Background: a drone's parachute lid is held shut at its front by a sliding bolt. This part sits under the lid and engages the bolt; when the bolt is drawn, it must let go at once.

Datum: the middle of the bolt's section, on the pod's centre plane.
- Bolt: 10 mm wide fore and aft, 2 mm thick. It slides in from the left and ends 6 mm right of centre.
- Bolt guides: side faces 5 mm left and 3 mm right of centre, with flared tops.
- Rest for the shut lid: 7.6 mm below the datum.
- Lid: inner face 33.4 mm above the datum at the centre, curving down to the sides; 1 mm polycarbonate, not to be drilled.
- Lifting spring: 8 mm across, 16 mm right and 1.6 mm aft; its top is 26.7 mm above the datum when shut.
- The lid may sit 1.5 mm high on its seal before the bolt enters.
- Pull: 30 N.

300 a year.

The lid can't be drilled, so the catch is bonded on, and its top must match a curved shell. I print it in nylon powder, which gives that curve and the hook in one piece.

A flange about 34 x 17 mm spreads the 30 N over some 570 mm² of glue, 0.05 MPa. It reaches out over the spring and has a round pad there for it to push on.

The leg is 7.2 mm wide, which leaves 0.4 mm to each guide. Its foot tapers by 2.2 mm on both sides over 4 mm of height, so a lid put on slightly askew still finds the gap.

The slot for the bolt is 2.6 mm high and open forward, with a 5 mm spine behind. The pull acts about 7.5 mm from the spine's middle: 30 x 7.5 / (7.2 x 5² / 6) = 7.5 MPa, low for nylon. On the left the slot's floor drops 1.5 mm over a 4.5 mm ramp. The bolt enters under a lid that sits high, and draws it down onto the seal.

The model, in CadQuery:

```python
"""Lid catch. Bonded under the lid; it hooks under the bolt, and the kicker spring bears on it.

x runs to the left, y aft from the drone's nose, z up from the pod's axis. The brief's datum, the middle of the bolt's section, is at (0, BOLT_Y, BOLT_Z) = (0, 634.4, 63.3).
"""

import math
import cadquery as cq

GLUE = 0.15  # glue line between a shell and what is bonded in it
FRAME_T = 4
SHELL = 1
FIT = SHELL + GLUE  # from the pod's outside to what is bonded in it
ARM_R, ARM_Z, ARM_T = 16, 4, 2
POD_ROWS = ((249.2, 88, 88, 88), (330, 88, 94, 89), (450, 87, 98, 90), (600, 86, 98, 90), (760, 85, 95, 88), (910, 80, 87, 83), (1000, 73, 79, 74), (1080, 65, 70, 64), (1160, 56, 60, 54), (1220, 47, 50, 46), (1262, 39, 39, 39))
MAIN_FRAME_Y = 608
BAY_FRONT = MAIN_FRAME_Y + FRAME_T / 2
LATCH_SERVO_AT, LATCH_TURN = (22, BAY_FRONT + 9, 56), 45
BOLT_W = 10
BOLT_T = 2
GUIDE_XS, GUIDE_T = (7.5, 37.5), 5
KICKER_AT = (-16, BAY_FRONT + 26, 66)
KICKER_D = 8
KICKER_FITTED = 24


def smooth(rows, x):
    """The values of a table at x, on a fair curve through its rows."""
    k = max(0, min(len(rows) - 2, sum(r[0] <= x for r in rows) - 1))
    step = rows[k + 1][0] - rows[k][0]
    t = (x - rows[k][0]) / step

    def slope(j, i):
        a, b, c = rows[max(j - 1, 0)], rows[j], rows[min(j + 1, len(rows) - 1)]
        if a is b or b is c:
            return (c[i] - a[i]) / (c[0] - a[0])
        return ((b[i] - a[i]) / (b[0] - a[0]) * (c[0] - b[0]) + (c[i] - b[i]) / (c[0] - b[0]) * (b[0] - a[0])) / (c[0] - a[0])

    return [(1 + 2 * t) * (1 - t) ** 2 * rows[k][i] + t * t * (3 - 2 * t) * rows[k + 1][i] + step * t * (1 - t) * ((1 - t) * slope(k, i) - t * slope(k + 1, i)) for i in range(1, len(rows[0]))]


def cos(degrees):
    return math.cos(math.radians(degrees))


def steps(first, last, count):
    return [first + (last - first) * k / count for k in range(count + 1)]


def pod_row(y, depth=0):
    return [size - depth for size in smooth(POD_ROWS, y)]


def pod_outline(y, depth):
    """The upper half of a section of the pod, as a wire in x and height."""
    half, top, _ = pod_row(y, depth)
    return cq.Workplane("XZ", origin=(0, y, 0)).ellipseArc(half, top, 0, 180, startAtCurrent=False).close().val()


def pod_plug(front, rear, depth):
    return cq.Workplane(obj=cq.Solid.makeLoft([pod_outline(y, depth) for y in steps(front, rear, 2)]))


BOLT_Y = LATCH_SERVO_AT[1] + ARM_R * (1 + cos(LATCH_TURN / 2)) / 2
BOLT_Z = LATCH_SERVO_AT[2] + ARM_Z + ARM_T + 0.3 + BOLT_T / 2


def post(place, diameter, high):
    """A round boss, from its place up z."""
    return cq.Workplane("XY", origin=place).circle(diameter / 2).extrude(high)


def block(xs, ys, zs):
    return cq.Workplane("XY", origin=(xs[0], ys[0], zs[0])).box(*(b - a for a, b in (xs, ys, zs)), centered=False)


def about(middle, size):
    return middle - size / 2, middle + size / 2


CATCH_XS = (-2.6, GUIDE_XS[0] - GUIDE_T / 2 - 0.4)
CATCH_FOOT = BOLT_Z - 7.5
FUNNEL, BOLT_RAMP = (2.2, 4), (4.5, 1.5)  # across and in height: what centres the catch, and what draws it down


def wedge(corners, ys):
    """A prism along y; its corners are (x, z)."""
    return cq.Workplane("XZ", origin=(0, ys[1], 0)).polyline(corners).close().extrude(ys[1] - ys[0])


x, y, z = KICKER_AT
seat, front, rear = z + KICKER_FITTED, BOLT_Y - 3, BOLT_Y + BOLT_W + 1
mouth, floor = CATCH_XS[1], BOLT_Z - BOLT_T / 2 - 0.2
catch = (
    block(CATCH_XS, (front, rear), (CATCH_FOOT, 120))
    .union(block((x - 7, CATCH_XS[1] + 6), (front, rear + 3), (seat + 1.5, 120)))
    .union(post((x, y, seat), KICKER_D + 1, 20))
    .intersect(pod_plug(front - 5, rear + 8, FIT))
    .cut(block((-5, 5), about(BOLT_Y, BOLT_W + 2), about(BOLT_Z + 0.1, BOLT_T + 0.6)))
    .cut(wedge([(mouth, floor), (mouth - BOLT_RAMP[0], floor), (mouth, floor - BOLT_RAMP[1])], about(BOLT_Y, BOLT_W + 2)))
)
for face, inward in zip(CATCH_XS, (1, -1)):
    catch = catch.cut(wedge([(face, CATCH_FOOT), (face + inward * FUNNEL[0], CATCH_FOOT), (face, CATCH_FOOT + FUNNEL[1])], (front, rear)))

result = catch
```
